Inside the robot's base a 7 kg battery lies on a steel pan. It must slide out backward without what lies above it being removed, and a computer and a power board need a place above it. Heights from the pan's top, x from the drive axle, y from the centre plane.

Battery: 280 long, 166 wide, 120 high, middle at x -15, with 3 mm felt, 180 by 100, in the middle of its top. Computer: four M4 screws on 70 by 136 mm, centred at x -55. Board: six M3 standoffs at x 12 and 112, y 0 and ±75.

On the pan are M4 threads at x -95 and 112, y ±102. M5 studs stand at x ±22, y ±99, and M6 screws pass at x 80, y ±97 and ±110. Cable grommets for 25 mm holes sit at x 56, y ±104; their rims, 30 mm across, stand 2 mm above the pan.

Dropping off a sill, the battery pushes up with about 140 N. The deck above starts at 214. 1,000 a year.

A bridge over the battery, open at both ends, solves access and mounting together. I cut it from 2 mm aluminium 5052 and fold it with four bends into a hat, 235 mm long.

The tunnel is 168 mm wide and 123 mm high inside. That leaves 1 mm on each side of the battery and lets the felt hold it down. If the 140 N push up at mid-span, the crown sees 140 x 170 / 4 = 5,950 N mm, or about 39 MPa across the row of board holes.

The feet reach out to y 117. They have clearance holes for the M4 screws, the M5 studs and the M6 screws, so these clamp the rack to the pan and it stiffens the plate. Notches 28 mm wide, from y 91 outward, let the cables through but don't clear the grommets' rims: each foot catches 1 mm of rubber on both sides and 2 mm at the inner end, and can't lie flat there. The notches must be 32 mm wide and start at y 88, where the bend ends; that leaves 1 mm round the rim.

The crown has press-in holes for the computer's nuts and the board's standoffs, so no loose nut is needed above the battery.

The part in CadQuery (millimetres):

```python
"""Rack. The battery's tunnel. It stiffens the pan, and carries the computer and the power board. Here z is from the floor, and the pan's top is at 100."""

import cadquery as cq

SIDES = (-1, 1)  # right, left
CASTOR_H = 96
PAN_T = 4
PAN_TOP = CASTOR_H + PAN_T
PIVOT_X = 80
MOTOR_WAY = (56, 104)
LEAD_NOTCH = (28, 91)
SHEET = 2
BRIDGE_FOOT = (22, 99)
BATTERY = (280, 166, 120)
PAD_T = 3
BAY, BAY_FOOT, RACK_X, RACK_SCREWS, AXLE_SCREWS = BATTERY[1] / 2 + 2, 32, (-111, 124), [(-95, 102), (112, 102)], [(PIVOT_X, 97), (PIVOT_X, 110)]
RACK_Z = PAN_TOP + BATTERY[2] + PAD_T + SHEET
COMPUTER_X = -55
COMPUTER_HOLES = (70, 136)
POWER_X = 62
POWER_HOLES = [(x, y) for x in (-50, 50) for y in (-75, 0, 75)]
CLEAR = {3: 3.4, 4: 4.5, 5: 5.5, 6: 6.6}
CLINCH = {4: (5.4, 7.9, 2), 5: (6.4, 8.7, 2), 6: (8.75, 11, 4)}  # hole, body, height


def both(*spots):
    """Each spot on the right and on the left."""
    return [(x, s * y) for s in SIDES for x, y in spots]


BRIDGE_STUDS = both(BRIDGE_FOOT, (-BRIDGE_FOOT[0], BRIDGE_FOOT[1]))

INNER, OUTER, RIM = BAY - SHEET / 2, BAY + SHEET / 2, BAY + BAY_FOOT
HAT_HALF = [
    (INNER, RACK_Z - SHEET),
    (INNER, PAN_TOP),
    (RIM, PAN_TOP),
    (RIM, PAN_TOP + SHEET),
    (OUTER, PAN_TOP + SHEET),
    (OUTER, RACK_Z),
]

# Bent sheet with an inside radius of one thickness.
rack = (
    cq.Workplane("YZ", origin=(RACK_X[0], 0, 0))
    .polyline(HAT_HALF + [(-y, z) for y, z in HAT_HALF[::-1]])
    .close()
    .extrude(RACK_X[1] - RACK_X[0])
)
rack = (
    rack.edges("|X exc (<Z or >Z)")
    .filter(lambda e: abs(e.Center().y) < BAY + SHEET)
    .fillet(SHEET)
)
rack = (
    rack.edges("|X and (<Z or >Z)")
    .filter(lambda e: abs(e.Center().y) < BAY + SHEET)
    .fillet(2 * SHEET)
)

notches = (
    cq.Workplane("XY", origin=(0, 0, PAN_TOP))
    .pushPoints(both((MOTOR_WAY[0], LEAD_NOTCH[1] + BAY_FOOT / 2)))
    .box(LEAD_NOTCH[0], BAY_FOOT, 10 * SHEET)
)

result = (
    rack.cut(notches)
    .copyWorkplane(cq.Workplane("XY", origin=(0, 0, RACK_Z)))
    .pushPoints(both(*RACK_SCREWS))
    .hole(CLEAR[4])
    .pushPoints(BRIDGE_STUDS)
    .hole(CLEAR[5])
    .pushPoints(both(*AXLE_SCREWS))
    .hole(CLEAR[6])
    .center(COMPUTER_X, 0)
    .rarray(*COMPUTER_HOLES, 2, 2)
    .hole(CLINCH[4][0])
    .center(POWER_X - COMPUTER_X, 0)
    .pushPoints(POWER_HOLES)
    .hole(4.2)
)
```
